Design the propeller that turns clockwise, seen from above, on a small indoor quadcopter. It has to lift 4 g in hover at about 37,000 rpm on 0.19 mN m, and stay whole at 48,000 rpm.

Heights are from the floor, on the shaft's axis, in mm:

- Motor shaft: 0.8 diameter, plain, tip at z 22.95 with a 0.1 chamfer.
- Motor housing under the hub: top at z 19.6, with a 4 mm eye round the shaft. In the eye stands the motor's nose, 2.2 across, top at z 18.95. The hub must never rub on either.
- Body beside it: up to z 20.3 under the blades.
- Next propeller: equal in size but turning anticlockwise, shaft 32 away.
- Guard: nearest point at blade height 17.4 from the axis.

The motor can stall at 0.6 mN m when the propeller is caught. Owners pull damaged ones off and push new ones on with their fingers. 400,000 a year, besides spares.

Spares changed by hand and blades that hit furniture call for a cheap, tough plastic: injection moulded PP.

A 30 mm diameter leaves 2 mm to the next propeller and 2.4 mm to the guard. The two blades are widest, 4.2 mm, at 8.5 mm radius. Their pitch falls from 28° at the root to 14° at the tip, and their thickness from 0.9 to 0.4 mm.

At 48,000 rpm one blade, about 0.026 g centred near 8 mm, pulls 0.000026 x 0.008 x 5027² = 5 N. On some 1.6 mm² at the root that is 3 MPa, which PP bears easily.

Three ribs in the bore, 0.72 mm across, grip the 0.8 mm shaft. The bore ends at z 22.95, on the shaft's tip, to stop the hub with its foot at z 20, 0.4 mm above the housing's top and 1.05 mm above the motor's nose. Grip after several changes is to be tested.

The bore's end is closed, for a thumb can push with 30 N. Inside its chamfer the tip is 0.6 mm across, so round a 0.5 mm vent it would bear on only 0.785 x (0.6² - 0.5²) = 0.09 mm². At some 30 MPa PP would yield there under 3 N. Even with the chamfer bedded in, 0.785 x (0.8² - 0.5²) = 0.31 mm² would carry nearly 100 MPa, and the PP could give way into the vent. On the closed end the whole shaft has 0.5 mm² to bear on once its chamfer has bedded in by 0.1 mm: 60 MPa at 30 N, which PP stands when it is enclosed all round, and the ribs take a share. The hub's foot is then still 0.3 mm above the housing's top. The air needs another way out, for a 0.79 mm bore would be tighter than the shaft and seal on it below the ribs. So the bore is 0.85 mm wide, and the air leaks out between the ribs.

The anticlockwise propeller looks much the same, and one of the wrong hand pushes its corner of the aircraft down at take-off. So both blades have a raised letter A on top, 1.5 mm high and 0.1 mm proud, at 5 mm radius, and the owner replaces an A by an A. The designer of the anticlockwise propeller is asked for a B of the same size, which the model draws for that hand.

The model, in build123d:

```python
"""Propeller CW."""

import functools
import math
from build123d import *

WALL = 0.95
POD_TOP = 19.6
HUB_D, HUB_FOOT_D, HUB_TOP_D, HUB_BOTTOM, HUB_WAIST, HUB_DOME, HUB_TOP = 2.8, 2.4, 1.4, 20, 21.7, 23.6, 24.4
HUB_BORE, HUB_RIB_D = 0.85, 0.72  # three crush ribs grip the 0.8 mm motor shaft, and air leaks out between them
BLADE_Z, BLADE_EDGE = 22.6, 0.3
BLADE = [(0.7, 2.1, 28, 0.9), (2.3, 2.6, 27, 0.9), (4.2, 3.4, 25, 0.85), (6.3, 3.95, 22, 0.85), (8.5, 4.2, 20, 0.8), (10.7, 4.05, 18, 0.8),
         (12.6, 3.4, 16, 0.75), (13.9, 2.6, 15, 0.65), (14.65, 1.65, 14, 0.55), (15, 0.7, 14, 0.4)]
LETTER_AT, LETTER_RISE = 5, 0.1
# A for clockwise, B for anticlockwise: an outline, then its holes
LETTERS = {-1: [[(-0.7, -0.75), (-0.38, -0.75), (-0.26, -0.4), (0.26, -0.4), (0.38, -0.75), (0.7, -0.75), (0.18, 0.75), (-0.18, 0.75)],
                [(-0.16, -0.12), (0.16, -0.12), (0, 0.35)]],
           1: [[(-0.55, -0.75), (0.35, -0.75), (0.55, -0.55), (0.55, -0.2), (0.4, 0), (0.55, 0.2), (0.55, 0.55), (0.35, 0.75), (-0.55, 0.75)],
               [(-0.25, -0.47), (0.25, -0.47), (0.25, -0.14), (-0.25, -0.14)], [(-0.25, 0.14), (0.25, 0.14), (0.25, 0.47), (-0.25, 0.47)]]}
SHAFT_OUT = 4.5
MOTOR_PLAY = 0.2  # between the motor and the underside of its housing's top wall
MOTOR_TOP = POD_TOP - WALL - MOTOR_PLAY
SHAFT_TIP = MOTOR_TOP + SHAFT_OUT


def upright(heading):
    """The half plane through the z axis at that heading: its x is the radius, its y the height."""
    return Plane.XZ.rotated((0, 0, heading))


def turned(profile, angle=360, heading=0):
    """A profile of (radius, height) turned through that angle about z, centred on the heading."""
    with BuildPart() as piece:
        with BuildSketch(upright(heading - angle / 2)):
            Polygon(*profile, align=None)
        revolve(axis=Axis.Z, revolution_arc=angle)
    return piece.part


def blade_section(radius, width, pitch, thick, hand):
    """Flat below and arched above; the edge that leads is the higher."""
    rise = hand * width / 2 * math.tan(math.radians(pitch))
    corner = lambda side, up: (radius, side * width / 2, BLADE_Z + side * rise + up * BLADE_EDGE / 2)
    back = Edge.make_spline([corner(1, 1), (radius, 0, BLADE_Z - BLADE_EDGE / 2 + thick), corner(-1, 1)], parameters=[0, 1, 2])
    return Face(Wire([Edge.make_line(corner(-1, -1), corner(1, -1)), Edge.make_line(corner(1, -1), corner(1, 1)), back, Edge.make_line(corner(-1, 1), corner(-1, -1))]))


@functools.cache
def propeller(hand):
    """Two blades that lift when turned anticlockwise (1) or clockwise (-1) from above."""
    with BuildPart() as blade:
        loft([blade_section(*row, hand) for row in BLADE])
    # the letter is cut from a raised copy of the blade, so that it follows the arched top; its head points outboard
    with BuildPart() as letter:
        add(Location((0, 0, LETTER_RISE)) * blade.part)
        with BuildSketch(Plane((LETTER_AT, 0, 0), x_dir=(0, -1, 0), z_dir=(0, 0, 1))):
            for k, outline in enumerate(LETTERS[hand]):
                Polygon(*outline, align=None, mode=Mode.SUBTRACT if k else Mode.ADD)
        extrude(amount=HUB_TOP, mode=Mode.INTERSECT)
    with BuildPart() as prop:
        with BuildSketch(upright(90)):
            with BuildLine():
                Polyline((HUB_TOP_D / 2, HUB_TOP), (0, HUB_TOP), (0, HUB_BOTTOM), (HUB_FOOT_D / 2, HUB_BOTTOM), (HUB_D / 2 - 0.12, HUB_WAIST - 0.3), (HUB_D / 2, HUB_WAIST), (HUB_D / 2, HUB_DOME))
                RadiusArc((HUB_D / 2, HUB_DOME), (HUB_TOP_D / 2, HUB_TOP), -HUB_D / 2)
            make_face()
        revolve(axis=Axis.Z)
        with PolarLocations(0, 2):
            add(blade.part)
            add(letter.part)
        # the bore ends on the shaft's tip, to stop the hub above the motor
        with Locations(Plane((0, 0, HUB_BOTTOM), z_dir=(0, 0, -1))):
            CounterSinkHole(HUB_BORE / 2, HUB_BORE / 2 + 0.2, SHAFT_TIP - HUB_BOTTOM, 60)
        for heading in (0, 120, -120):
            add(turned([(HUB_BORE / 2 + 0.02, HUB_BOTTOM + 0.7), (HUB_BORE, HUB_BOTTOM + 0.7), (HUB_BORE, SHAFT_TIP), (HUB_RIB_D / 2, SHAFT_TIP), (HUB_RIB_D / 2, HUB_BOTTOM + 1.1)], 25, heading))
    return prop.part


result = propeller(-1)
```
